Background: a servo motor's encoder sits on the rear face of its housing and needs a cover that also lets its cable out. z = 0 is that rear face, z runs rearward, and +x is the cable side.

Requirements:
- Enclose an encoder 54 mm across and 20.4 mm high, within 40 mm of the rear face.
- Follow the housing's outline: 80 mm square, with corners hollowed for M5 screws and their key.
- Use the housing's M3 threads at (34, −19.9) and its quarter turns, with socket-head screws 10 mm long.
- Squeeze a 1.5 mm gasket to 1.2 mm, and no further.
- Let a 7 mm cable out on +x, leaning 30° forward. A 17 × 22 mm clamp with two 2.2 mm tapping screws, 17.6 mm apart and 1.5 mm rearward of its middle along the slope, holds it over a rubber bush. An 11.5 mm ferrule flange lies inside.
- Take a 100 N pull on the cable.
- IP65 with coolant; electrical parts inside.
- 30,000 a year; any tool may have one moving side core at most.

Coolant and live parts point to a flame-retardant glass-filled PBT, injection moulded. The walls are 2.2 mm with 1° of draft.

The cover is 24.8 mm deep, but the screws are only 10 mm long. Each head therefore sits at the bottom of a 6.4 mm well, 3.2 mm above the cover's rim. Below each well a 5.8 mm foot stands out 1.2 mm and stops on the housing, so the gasket is squeezed by a fifth and no further. The feet are plastic, with 16 mm² each, so the screws are driven to 0.4 N m only: about 670 N, or 41 MPa on a foot. An M3 screw's full 1.2 N m would put some 120 MPa on it and could crush it.

The cable leaves through a boss with a face sloped at 30°. The one side core moves straight out along x and forms both this face and the window behind it, 12.7 × 10.6 mm, which lets the ferrule's flange through. The clamp's two pilot holes stand square to the slope, so that core can't form them. They are drilled afterwards, 1.8 mm wide and 6.4 mm deep. The boss is cored from the rear between two gussets, which carry the clamp's pull into the wall.

The part in CadQuery (millimetres):

```python
"""Encoder cover.

z = 0 is the cover's rim, 1.2 mm behind the housing's rear face, on which its feet stand; z runs rearward.
Sizes that end in _Y are stations along the motor, from its mounting face.
"""

import math
import cadquery as cq

FLANGE = 80
LOBE, LOBE_R, RELIEF_R = 26.6, 4.5, 5  # half width of a flat, its edge radius, and the hollow behind a mounting hole, which takes a washer ISO 7089 M5
HOUSING_END_Y = 123
COVER_END_Y = 149
DRAFT_IN = 3
BLEND = 0.6
GASKET_GAP = 1.2
M3_CLEAR = 3.4
COVER_SCREW_AT = (34, -19.9)
COVER_Y = HOUSING_END_Y + GASKET_GAP
COVER_L, COVER_INSET, COVER_WALL, COVER_EDGE, MOULD_DRAFT = COVER_END_Y - COVER_Y, 0.5, 2.2, 1.2, 1
COVER_SEAT, COVER_WELL, FOOT_D = 3.2, 6.4, 5.8  # screw wells in the rear face, and the foot under each
OUTLET_TILT = 30
OUTLET_L = 18
OUTLET_W = 22
OUTLET_WINDOW_W, OUTLET_WINDOW_H = 12.7, 10.6
CLAMP_SCREW_AT, CLAMP_PILOT, CLAMP_PILOT_DEPTH = (1.5, 8.8), 1.8, 6.4


def quartered(x, y):
    """A point, and its place on each of the other three flats."""
    return [(x, y), (-y, x), (-x, -y), (y, -x)]


def slope(angle):
    return math.tan(math.radians(angle))


def body_outline(inset=0):
    """The body's section: a square with its corners hollowed for the mounting bolts."""
    across, lobe = FLANGE - 2 * inset, LOBE - inset
    hollows = cq.selectors.BoxSelector((-lobe - 1, -lobe - 1, -1), (lobe + 1, lobe + 1, 1))
    return (
        cq.Sketch()
        .rect(across, 2 * lobe)
        .rect(2 * lobe, across)
        .clean()
        .vertices(">X or <X or >Y or <Y")
        .fillet(LOBE_R - inset)
        .reset()
        .vertices(hollows)
        .fillet(RELIEF_R + inset)
        .reset()
    )


def drafted(inset, height, angle):
    """The body's section raised along z; its sides lean in by the angle."""
    top = body_outline(inset + height * slope(angle)).moved(cq.Location((0, 0, height)))
    return cq.Workplane("XY").placeSketch(body_outline(inset), top).loft()


def inside_corners(body):
    """The sharp hollow edges of a casting or moulding, which its tool rounds."""
    solid, corners = body.solids().val(), []
    for edge in solid.Edges():
        middle = edge.positionAt(0.5)
        sides = edge.ancestors(solid, "Face").Faces()
        one, other = sides[0].normalAt(middle), sides[-1].normalAt(middle)
        if one.dot(other) < 0.9 and solid.isInside(middle + (one - other) * 0.02, 1e-4):
            corners.append(edge)
    return corners


def pin_cone(diameter, depth, draft):
    """A core pin that is this wide at z = 0 and narrows toward z = depth, which may be negative."""
    return cq.Solid.makeCone(
        diameter / 2,
        diameter / 2 - abs(depth) * slope(draft),
        abs(depth),
        cq.Vector(0, 0, 0),
        cq.Vector(0, 0, math.copysign(1, depth)),
    )


def at_cover_screws(shape, z=0):
    return (
        cq.Workplane("XY", origin=(0, 0, z))
        .pushPoints(quartered(*COVER_SCREW_AT))
        .eachpoint(lambda loc: shape.moved(loc), True)
    )


def drilling(diameter, depth, point=140):
    """A blind hole along -z that ends in the drill's point."""
    radius = diameter / 2
    return (
        cq.Workplane("XZ")
        .polyline([(0, 0), (radius, 0), (radius, -depth), (0, -depth - radius / slope(point / 2))])
        .close()
        .revolve(360, (0, 0, 0), (0, 1, 0))
        .val()
    )


TILT_SIN, TILT_COS = math.sin(math.radians(OUTLET_TILT)), math.cos(math.radians(OUTLET_TILT))
OUTLET = cq.Plane(
    origin=(FLANGE / 2 - COVER_INSET + TILT_SIN * OUTLET_L / 2, 0, TILT_COS * OUTLET_L / 2),
    xDir=(TILT_SIN, 0, TILT_COS),
    normal=(TILT_COS, 0, -TILT_SIN),
)
CLAMP_SCREWS = [(CLAMP_SCREW_AT[0], side * CLAMP_SCREW_AT[1]) for side in (-1, 1)]


def cover_room():
    """The inside of the encoder cover, between the four screw towers."""
    depth, tower = COVER_L - COVER_WALL, COVER_WELL + 2 * COVER_WALL - 0.6
    towers = at_cover_screws(pin_cone(tower + 2 * depth * slope(MOULD_DRAFT), -depth, MOULD_DRAFT), depth)
    return drafted(COVER_INSET + COVER_WALL, depth, MOULD_DRAFT).cut(towers)


def outlet_window(length=14):
    """The way through the boss, from the cover's wall outward."""
    growth = length * slope(MOULD_DRAFT)
    inner = cq.Sketch().rect(OUTLET_WINDOW_W, OUTLET_WINDOW_H).vertices().fillet(1.5).reset()
    outer = (
        cq.Sketch()
        .rect(OUTLET_WINDOW_W + 2 * growth, OUTLET_WINDOW_H + 2 * growth)
        .vertices()
        .fillet(1.5 + growth)
        .reset()
    )
    return (
        cq.Workplane("YZ", origin=(FLANGE / 2 - COVER_INSET - COVER_WALL - 1, 0, OUTLET.origin.z))
        .placeSketch(inner, outer.moved(cq.Location((0, 0, length))))
        .loft()
    )


def cover_wells():
    depth, through = COVER_L - COVER_SEAT, COVER_L + GASKET_GAP
    well = pin_cone(COVER_WELL + 2 * depth * slope(0.6), -depth, 0.6)
    clearance = pin_cone(M3_CLEAR + 2 * through * slope(MOULD_DRAFT), -through, MOULD_DRAFT)
    return at_cover_screws(well.fuse(clearance), COVER_L)


def outlet_boss():
    """The outlet's boss."""
    crest = OUTLET.toWorldCoords((OUTLET_L / 2, 0, 0))
    behind_outlet = cq.Workplane(OUTLET).center(-1, 0).rect(OUTLET_L + 2, 2 * OUTLET_W).extrude(-20)
    # cored from the rear, between two gussets
    growth = COVER_L * slope(MOULD_DRAFT)
    core = (
        cq.Workplane("XY", origin=(crest.x, 0, crest.z))
        .rect(30, OUTLET_WINDOW_W + 1)
        .workplane(offset=COVER_L)
        .rect(30 + 2 * growth, OUTLET_WINDOW_W + 1 + 2 * growth)
        .loft()
    )
    return (
        cq.Workplane("XY", origin=(FLANGE / 2 + 5, 0, 0))
        .rect(15, OUTLET_W + 0.6)
        .extrude(COVER_L - COVER_EDGE, taper=MOULD_DRAFT)
        .intersect(behind_outlet)
        .cut(core)
    )


def cover_moulding():
    cover = (
        drafted(COVER_INSET, COVER_L, MOULD_DRAFT)
        .faces(">Z")
        .edges()
        .fillet(COVER_EDGE)
        .union(outlet_boss())
        .cut(cover_room())
        .cut(outlet_window())
    )
    cover = cover.newObject(inside_corners(cover)).fillet(BLEND)
    feet = at_cover_screws(pin_cone(FOOT_D, -GASKET_GAP, DRAFT_IN))
    return cover.union(feet).cut(cover_wells())


clamp_pilot = drilling(CLAMP_PILOT, CLAMP_PILOT_DEPTH, point=118)
clamp_pilots = (
    cq.Workplane(OUTLET)
    .pushPoints(CLAMP_SCREWS)
    .eachpoint(lambda loc: clamp_pilot.moved(loc), True)
)

result = cover_moulding().cut(clamp_pilots)
```
